The rotor core of a servo motor is a stack of 92 sheets, 46 mm long. Design the sheet; we use 4.6 million a year.

It is pressed on a shaft seat of 22.06 mm and passes on up to 8.4 N m. Round it sit ten magnets to a row, each 10.4 mm wide, flat underneath and 3.5 mm high at the crown, glued down and then bound with 0.2 mm of tape. The stator's bore is 45 mm and the air gap must be 0.5 mm. Neighbouring magnets alternate in polarity, so the core carries flux from each magnet to the next.

Top speed is 6,000 rpm. The axis starts and stops all day, so every gram far from the centre counts. The magnets must come out evenly spaced without a fixture.

Counting inward from the stator fixes the magnet seats: 22.5 - 0.5 - 0.2 - 3.5 = 18.3 mm from the axis. Ten flats at that distance make the outline.

A nib at each corner, 1 mm wide and 0.8 mm high, spaces the magnets. It leaves about 0.2 mm on either side of a 10.4 mm magnet, enough for glue and tolerance, and stays below the tape.

Ten holes of 3.5 mm, 14.6 mm out, cut the core's inertia by about 12%. They lie under the middle of each magnet, where the flux divides toward both neighbours and the core carries least flux round the ring. Nearly 2 mm of steel remains on both sides of each hole.

The bore is 22 mm, which grips the shaft by 0.06 mm. The sheet is 0.5 mm electrical steel, stamped with bore and outline in one stroke, so that the magnets run true to the shaft.

CAD program (build123d, mm):

```python
"""Rotor lamination."""

import math
from build123d import *

SHEET = 0.5
POLES = 10
CORE_FLAT = 18.3
NIB_W = 1
NIB_H = 0.8
CORE_BORE = 22
LIGHTENING_AT = 14.6
LIGHTENING_D = 3.5


def polar(radius, degrees):
    return radius * math.cos(math.radians(degrees)), radius * math.sin(math.radians(degrees))


def turned(point, degrees):
    """A point of the plane, turned about the origin."""
    c, s = polar(1, degrees)
    return point[0] * c - point[1] * s, point[0] * s + point[1] * c


def lean(depth, degrees):
    """How far a line that slopes by that angle moves aside over a depth."""
    return abs(depth) * math.tan(math.radians(degrees))


def outline(points, plane=Plane.XY):
    """A polygon; a third number rounds that corner."""
    with BuildSketch(plane) as sketch:
        Polygon(*[p[:2] for p in points], align=None)
        for p in points:
            if len(p) > 2:
                fillet(sketch.vertices().sort_by_distance((*p[:2], 0))[0], p[2])
    return sketch.sketch


def rotor_points():
    """Ten flats for the magnets, with a nib at each corner that spaces them."""
    half = 180 / POLES
    corner = CORE_FLAT / polar(1, half)[0]
    root, tip = corner - lean(NIB_W / 2, half), corner + NIB_H
    nib = [(root, -NIB_W / 2, SHEET / 2), (tip, -NIB_W / 2, 0.4 * NIB_W), (tip, NIB_W / 2, 0.4 * NIB_W), (root, NIB_W / 2, SHEET / 2)]
    return [(*turned(p, half * (2 * k + 1)), p[2]) for k in range(POLES) for p in nib]


with BuildPart() as lamination:
    extrude(outline(rotor_points()), amount=SHEET)
    Hole(CORE_BORE / 2)
    with PolarLocations(LIGHTENING_AT, POLES):
        Hole(LIGHTENING_D / 2)

result = lamination.part
```
